Cables enter a robot's foot through an upright connector plate. The space between that plate and the foot needs a cover that comes off for service.

The datum is the lower edge of the plate's outer face, at mid-width. Depth runs toward the robot.

1. The plate is 396 mm wide and 206 mm high. From height 30 to 190 mm it has side flanges, 34 mm deep, over which it is 420 mm wide. They have M4 threads at a depth of 22 mm and heights of 50 and 170 mm. The plate is zinc-plated and earthed, and the cables behind it carry 400 V.
2. The robot's axis lies at a depth of 640 mm. Round it stands a fixed cone, of radius 430 mm at height 75 mm and 407 mm at height 211 mm.
3. Below the cone the base has a radius of 451 mm at height 16 mm. Its bolt lobes reach radius 528 mm, up to height 20 mm. At 212 mm to either side of mid-width, they start at a depth of 200 mm.

The cover slides on from the plate's side. It sees splashes, dust and the odd knock, but no working load. One per robot, 1,000 a year.

A roof and two sides are enough, since the plate closes most of one end and the robot's foot the other. Beside the plate's corners, gaps about 12 mm wide stay open, 19 mm high at the top and 30 mm at the bottom. So the cover keeps off most splashes, but does not seal the space. That makes a U from one blank of 2 mm DC01 sheet, cut by laser and folded twice, with no welds. It is powder-coated against splashes. Paint all over would insulate the cover from the earthed plate, and a chafed 400 V core could then make it live. So the inside of each side is masked, and stays bare to a depth of 36 mm, from height 28 to 192 mm. That is all that lies on the plate's flange, so no paint holds the steel off when the screws press it on to the plate's zinc. A film of grease, wiped on each time the cover is fitted, keeps splashes from rusting the bare steel.

The U is 421 mm wide inside, 1 mm wider than the plate over its flanges. At 420 mm it would have no play: 0.08 mm of paint on each side would make it 0.16 mm too tight, before any folding error. The extra 1 mm leaves 0.84 mm for that error, and the screws then draw the sides in. Its roof passes 3 mm above the plate. Four 4.8 mm holes give the M4 screws some room for folding error.

The edges toward the robot follow what stands there. The roof is cut to an arc of 414 mm radius about the robot's axis, about 7 mm clear of the cone. The sides step up to 26 mm from a depth of 165 mm, which clears the bolt lobes by 6 mm. Then they slope back alongside the cone, to a depth of 280 mm.

The part in CadQuery (millimetres):

```python
"""Connector hood. The origin is the datum; depth runs along -y, and height along z."""

import cadquery as cq

DEBURR = 0.2

BOX_Y = 640  # the datum's distance from the robot's axis
BOX_W = 420
BOX_H = 206
HOOD_T = 2
HOOD_PLAY = 1  # how much wider it is inside than the plate over its flanges; the screws draw the sides in
HOOD_TOP = BOX_H + 5
HOOD_SIDE = [(0, 0), (-165, 0), (-165, 26), (-236, 26), (-280, BOX_H - 10), (-280, HOOD_TOP), (0, HOOD_TOP)]
HOOD_ARC = 414  # radius about the robot's axis, clear of the cone
BOX_SCREWS, HOOD_HOLE = [(-22, 50), (-22, 170)], 4.8
# The inside of each side is masked to a depth of 36, from height 28 to 192: its bare steel earths the cover

inside_w = BOX_W + HOOD_PLAY

# The space under the sheet, open at the front, back and bottom
inside = (
    cq.Workplane("XY")
    .box(inside_w, 600, 2 * (HOOD_TOP - HOOD_T))
    .edges("|Y and >Z")
    .fillet(HOOD_T)
)
robot = (
    cq.Workplane("XY", origin=(0, -BOX_Y, HOOD_TOP - HOOD_T))
    .circle(HOOD_ARC)
    .extrude(HOOD_T)
)
screws = (
    cq.Workplane("YZ")
    .pushPoints(BOX_SCREWS)
    .circle(HOOD_HOLE / 2)
    .extrude(BOX_W, both=True)
)

cover = (
    cq.Workplane("YZ")
    .polyline(HOOD_SIDE)
    .close()
    .extrude(inside_w / 2 + HOOD_T, both=True)
    .edges("|Y and >Z")
    .fillet(2 * HOOD_T)
    .cut(inside)
    .cut(robot)
)

# Break the long square edges that the laser leaves; only the bend lines run the whole depth
cover = (
    cover.edges()
    .filter(lambda edge: edge.Length() > 2 * HOOD_T and edge.BoundingBox().ylen < 200)
    .chamfer(DEBURR)
)

result = cover.cut(screws)
```
